300 a year, two to a robot: a thin piece on each of the wrist's drive wheels that does two jobs. It keeps a toothed belt from running off outward, and on one side of the wrist it also works the home switch.

Distances are from the wrist's middle, outward. The wheel's hub is 22.04 mm in diameter. The belt pulley on it ends at 41 mm and the hub's collar begins at 43 mm; the piece fills that gap and must not slip round. The belt's back runs at 20.5 mm radius. A still plate stands at 45 mm.

The switch's roller is 4.8 mm in diameter and 3 mm wide, with its middle at 41.8 mm. Released, its centre is 24.2 mm from the axis; push it out by 2 to 3 mm. During homing, the wheel turns up to 100° each way from home. The switch must be pressed on one side of home and free on the other.

The gap sets the thickness at 2 mm, so this is a flat piece, laser cut from 6061-T6 sheet. Its bore is reamed to 22 mm and pressed on the 22.04 mm hub up to the collar. That holds it without screws, for which there is no room.

The low part has a radius of 21.5 mm. It stands 1 mm above the belt's back, enough to guide its edge, and leaves 0.3 mm to the released roller. The high part has 24.2 mm and pushes the roller out by 2.4 mm.

The high part covers 96°: from 9° past home, on the pressed side, to the end of travel and 5° more. Straight tangents lead up to it on both sides. The roller takes 18° to come down a tangent until it is fully released. If the high part began right at home, all 18° would lie on the side that should be free. As it begins 9° later, home lies in the middle: the roller is fully out 9° to one side, and released 9° to the other. A step in place of the tangent would meet the roller level with its middle, and jam it. So the switch changes over within 9° of home, but not right at it. The angle from home at which the switch changes must be measured once on each robot and allowed for in homing. The round bore doesn't fix the angle, so the piece must be lined up with the wheel when it is pressed on. The same piece serves both sides.

The model, in CadQuery:

```python
"""Pitch cam. Pressed on a wrist wheel's hub, where it is the belt's outer flange. With the hand's roll at home, the right one tells its pitch.

z = 0 lies on the pulley, 41 mm from the wrist's middle, and z runs outward. x looks along a tooth of the wheel's 36-tooth gear; at home, the switch's roller stands 163 degrees counter-clockwise from it, seen from outside.
"""

import math
import cadquery as cq

PITCH_RANGE = (-100, 100)  # from straight
HUB_D = 22
PITCH_CAM_R = 21.5
CAM_LIFT = 2.7
HOME_PITCH = 0
CAM_OVERRUN = 5
CAM_DELAY = 9  # the high part begins so far past home, which then lies in the middle of the roller's way down the tangent
PITCH_SWITCH_WAY = 168
MITRE_T = 36
PITCH_CAM_T = 2


def sin(a):
    return math.sin(math.radians(a))


def cos(a):
    return math.cos(math.radians(a))


def toward(at, length, way):
    return at[0] + length * cos(way), at[1] + length * sin(way)


def cam_outline(r, start, end, lift=CAM_LIFT):
    """Stands high from one bearing counter-clockwise to the other; tangents lead down to its round part."""
    ramp, middle = math.degrees(math.acos(r / (r + lift))), (start + end) / 2
    high, low = ([toward((0, 0), radius, way) for way in ways] for radius, ways in ((r + lift, (start, middle, end)), (r, (end + ramp, middle + 180, start - ramp))))
    return (
        cq.Workplane("XY")
        .moveTo(*high[0])
        .threePointArc(*high[1:])
        .lineTo(*low[0])
        .threePointArc(*low[1:])
        .close()
    )


def roller(pitch):
    return PITCH_SWITCH_WAY - pitch - 180 / MITRE_T


result = (
    cam_outline(PITCH_CAM_R, roller(PITCH_RANGE[1] + CAM_OVERRUN), roller(HOME_PITCH + CAM_DELAY))
    .moveTo(0, 0)
    .circle(HUB_D / 2)
    .extrude(PITCH_CAM_T)
)
```
